Design the beam that joins two wheel modules of a patrol robot and rocks on a pivot between them. From the pivot's centre, the modules' mounting faces are centred 140 mm forward and 170 mm rearward, both 90 mm up; each has four M8 threads, 44 mm apart lengthwise and 26 mm in height. The pivot's bearing housing has a 62 mm spigot and four M6 screws on a 76 mm circle. A buffer post with a 12 mm stud stands 65 mm from the pivot, 15° above the rearward horizontal. A cable clamp needs an M6 thread 75 mm forward and 65 mm up. A wheel carries 29 kg and may slide sideways at a friction of 0.8; the ground is 250 mm below the mounting centres and the tyre's middle 85 mm outboard of their faces. Between those faces and the next arm inboard there are 28 mm. The yearly need is 120.

Twist from the tyre decides this beam, not weight. Side force and load give 228 × 0.25 + 285 × 0.089 = 82 N m. In an arm 51 mm deep and 7.94 mm thick that is about 85 MPa of shear, and about 140 MPa if two 9 mm bolt holes are taken off. S355 plate carries it and leaves 20 mm to the neighbouring arm for the bearing housing's flange.

The outline is a shallow V, 382 mm long: the arms rise from the pivot to two pads 51 mm deep. Its corners are rounded to 10 mm.

The profile is laser-cut, and the 62 mm seat is bored afterwards, as a cut edge is too rough to locate a bearing housing. The M6 holes are tapped straight into the plate, which gives nearly eight threads and saves nuts. The module bolts pass through 9 mm holes, and the buffer's stud through 12.2 mm.

The part in FreeCAD (millimetres):

```python
"""Bogie beam. Its arms rise from the pivot to the pads of two wheel modules. x runs to the rear and y up from the pivot's centre; z is the plate's thickness."""

import math
import FreeCAD as App
import Part
from FreeCAD import Vector

T8 = 7.94
CLEAR = {3: 3.4, 4: 4.5, 5: 5.5, 6: 6.6, 8: 9, 10: 11}
SIDES = (-1, 1)
AXLE_PITCH = 310
MOUNT_Z, MOUNT_BOLTS = 250, [(s * 22, t * 13) for s in SIDES for t in SIDES]
BOGIE_Y = -170
BOGIE_Z = 160
BUFFER_R = 65
BOGIE_BUFFER_TURN = 15
HOUSING_D = 62
HOUSING_PCD = 76
STUD_HOLE = 12.2
FRONT_CLAMP = (-245, 225)


def circle_of(d, count=4, start=45):
    """Points on a pitch circle."""
    turns = [math.radians(start + k * 360 / count) for k in range(count)]
    return [(d / 2 * math.cos(a), d / 2 * math.sin(a)) for a in turns]


def holes(points, r):
    """Cutters through the plate."""
    return [Part.makeCylinder(r, T8 + 2, Vector(x, y, -1)) for x, y in points]


BOGIE_BUFFER, = circle_of(2 * BUFFER_R, 1, BOGIE_BUFFER_TURN)

end, pad, middle = AXLE_PITCH / 2 + 36, MOUNT_Z - BOGIE_Z, -AXLE_PITCH / 2 - BOGIE_Y
arm = lambda s: [(s * 28, -47), *[(middle + s * x, pad + y) for x, y in ((126, -25), (end, -25), (end, 26), (102, 26))], (s * 14, 48)]

points = [Vector(x, y, 0) for x, y in arm(1) + arm(-1)[::-1]]
beam = Part.Face(Part.makePolygon(points + points[:1])).extrude(Vector(0, 0, T8))
beam = beam.makeFillet(10, [e for e in beam.Edges if e.BoundBox.ZLength > T8 / 2])

cutters = holes([(0, 0)], HOUSING_D / 2)
cutters += holes(circle_of(HOUSING_PCD) + [(FRONT_CLAMP[0] - BOGIE_Y, FRONT_CLAMP[1] - BOGIE_Z)], 3)
cutters += holes([BOGIE_BUFFER], STUD_HOLE / 2)
cutters += holes([(middle + s * AXLE_PITCH / 2 + y, pad + z) for s in SIDES for y, z in MOUNT_BOLTS], CLEAR[8] / 2)

result = beam.cut(cutters)
Part.show(result)
```
